- Holds a rubber-like buffer that ends a carriage's travel along a steel beam. One piece serves both ends of the beam, facing opposite ways.
- Buffer: 25 mm diameter, M6 stud 10 mm long. Its axis lies along the beam, 14 mm above the beam's top and 34 mm to one side of its centre line, the same side at both ends.
- Beside it at one end, a belt clamp reaches 25.5 mm from the centre line, and passing guide blocks come in to 48 mm.
- The carriage's underside passes 49 mm above the beam. The plate that meets the buffer juts out 15 mm over it, 31 mm above the beam. The buffer is 30 mm long, so at first touch the plate ends 15 mm short of the block.
- The beam's wall is 7.9 mm thick and can be tapped from above.
- Load: a slow overrun, with the drive pushing at up to 1070 N.
- 600 a year.

Only 22.5 mm is free between the belt clamp and the guide blocks, so the block is 20 mm wide and stands 1 mm from the clamp and 1.5 mm from the blocks. Its middle is then 36.5 mm from the beam's centre line, and the buffer's thread sits 2.5 mm off the middle. Centred on the buffer, the block would run into the clamp.

The block is 28 mm high with the thread at half height, 14 mm up. Turned upside down, it therefore fits the other end with the buffer on the same line, and one part does both jobs.

It is 60 mm long, milled from S235 and blackened. Two M8 screws stand 24 and 46 mm behind the face that carries the buffer. Their heads rise to 36 mm above the beam, but the front one begins 32.5 mm from the jutting plate at first touch, more than the buffer's whole length, so the plate can't reach it. The push tips the block with 1070 × 0.014 = 15 N m, which puts less than 0.4 kN on the front screw.

The part in FreeCAD (millimetres):

```python
"""Traverse stop, as it lies at the end with the belt clamp. At the other end it lies upside down.

x = 0 is the face that carries the buffer. y = 0 and z = 0 are the block's middle, 36.5 mm from the beam's centre line and 14 mm above its top.
"""

import FreeCAD as App
import Part
from FreeCAD import Vector

X, Z = Vector(1, 0, 0), Vector(0, 0, 1)
PITCH = {3: 0.5, 4: 0.7, 5: 0.8, 6: 1.0, 8: 1.25, 10: 1.5, 12: 1.75}  # ISO 261, coarse
CLEAR = {3: 3.4, 4: 4.5, 5: 5.5, 6: 6.6, 8: 9, 10: 11, 12: 13.5}  # ISO 273, medium
BUFFER_STUD = 10

Z_STOP, Z_STOP_Y, Z_BUFFER_Y = (60, 20, 28), 36.5, 34


def rounds(d, points, way, start, end):
    """Cylinders that run from start to end along way, measured from each of the points."""
    return [Part.makeCylinder(d / 2, end - start, p + way * start, way) for p in points]


def clearance(d, length, way, seats):
    """Through holes for screws."""
    return rounds(CLEAR[d], seats, way, 0, length)


def tapped(d, length, way, seats):
    """Threads for screws: blind."""
    pitch = PITCH[d]
    return (rounds(d, seats, way, 0, length + 2 * pitch)
            + rounds(round(d - pitch, 1), seats, way, 0, length + 4 * pitch))


stop = Part.makeBox(*Z_STOP, Vector(0, -Z_STOP[1] / 2, -Z_STOP[2] / 2))
stop = stop.makeFillet(1.5, [e for e in stop.Edges if e.BoundBox.ZLength > Z_STOP[2] / 2])
for hole in clearance(8, 35, -Z, [Vector(x, 0, Z_STOP[2] / 2) for x in (24, 46)]):
    stop = stop.cut(hole)
for hole in tapped(6, BUFFER_STUD, X, [Vector(0, Z_BUFFER_Y - Z_STOP_Y, 0)]):
    stop = stop.cut(hole)

result = stop.removeSplitter()
Part.show(result)
```
